Spring contact for one pole of a plug-in heater cartridge: 9 A at 29 V. Sizes are from the axis and the middle of an insulating block.
- Block: 38 mm long, 5.7 mm bore, with a lengthways way 3.5 mm wide whose floor is 3.9 mm from the axis. Its lower end stands in a plastic tube of 11 mm bore.
- A retaining ring, 6.8 mm across, fills each end of the bore for 2 mm.
- Cartridge ring: 5.5 mm across, at full diameter from 2.5 mm below the middle to 1.4 mm above.
- Two other contacts touch the cartridge 7 mm above and 7 mm below, in ways of their own. A passing ring, 5 mm long, must not bridge two of them.
- A supply lead is soldered on above the block.
- The cartridge slides through at every tip change.

Yearly need: 500.

The contact has to be spring and conductor in one, so it is phosphor bronze strip, 3.1 × 0.4 mm, cut and formed on a multi-slide and gold plated. At 9 A the section carries 7.3 A/mm².

The strip lies on the floor of its way and bows inward over 22 mm. The cartridge pushes the bow back by 0.35 mm. As a beam on two free supports, that would give 48 × 110 GPa × 0.0165 mm⁴ × 0.35 / 22³, or about 3 N. But the strip's tails, 8 mm long, would then lift off the floor by 8 × 3 × 0.35 / 22 = 0.38 mm at the block's ends, and the retaining rings leave them only 0.1 mm. Each ring holds its tail down with about 1.5 N, and the cartridge then needs about 6 N to push the bow back: (6.1 × 22³ / 48 − 1.5 × 8 × 22² / 8) / (110 GPa × 0.0165 mm⁴) = 0.35 mm. The bending stress is (6.1 × 22 / 4 − 1.5 × 8) / 0.083 mm³, or near 260 MPa. Strip of spring temper, which yields near 500 MPa, bears that.

It touches with a short nib, 1.8 mm to each side with 20° flanks. A long shallow crest would touch a passing ring early and let it go late, and so could bridge two contacts.

Both ends hook outward over the block's end faces, which holds the strip lengthways. The upper hook takes the lead.

The model, in CadQuery:

```python
"""Middle contact.

The origin lies on the axis, at the middle of the block. X points outward, Y up the block, and UP across the strip.
BLOCK_SPAN counts from the cartridge's tip; only its length is used.
"""

from math import cos, radians, tan
import cadquery as cq

NECK_D = 5.5
BLOCK_SPAN = (103, 141)
KEYWAY_R = 3.9
LEAF_T, LEAF_W, LEAF_R, LEAF_TAB, LEAF_RUN, LEAF_PRELOAD = 0.4, 3.1, 0.8, 0.45, 11, 0.35  # about 6 N on the cartridge, with the tails held by the retaining rings
LEAF_NIB_RUN, LEAF_NIB_ANGLE = 1.8, 20  # a leaf touches with a short nib, so a passing ring never joins two leaves
UP = (0, 0, 1)
LEFT = (-1, 0, 0)


def contact_path(offset):
    """Corners of a leaf contact's middle line: a hook over each end of the block, and a bow whose nib presses on the cartridge."""
    r = LEAF_R + LEAF_T / 2
    floor, end = KEYWAY_R - LEAF_T / 2, (BLOCK_SPAN[1] - BLOCK_SPAN[0]) / 2 + r
    rounding = r / cos(radians(LEAF_NIB_ANGLE)) - r
    crest, tab = NECK_D / 2 - LEAF_PRELOAD + LEAF_T / 2 - rounding, floor + r + LEAF_TAB
    shoulder = crest + LEAF_NIB_RUN * tan(radians(LEAF_NIB_ANGLE))
    nib = [(shoulder, offset - LEAF_NIB_RUN), (crest, offset), (shoulder, offset + LEAF_NIB_RUN)]
    return [(tab, -end), (floor, -end), (floor, offset - LEAF_RUN), *nib, (floor, offset + LEAF_RUN), (floor, end), (tab, end)]


offset = 0

path = contact_path(offset)
line = cq.Wire.makePolygon([cq.Vector(x, y, 0) for x, y in path]).fillet(LEAF_R + LEAF_T / 2)

result = (
    cq.Workplane(cq.Plane(origin=(*path[0], 0), xDir=UP, normal=LEFT))
    .rect(LEAF_W, LEAF_T)
    .sweep(line)
)
```
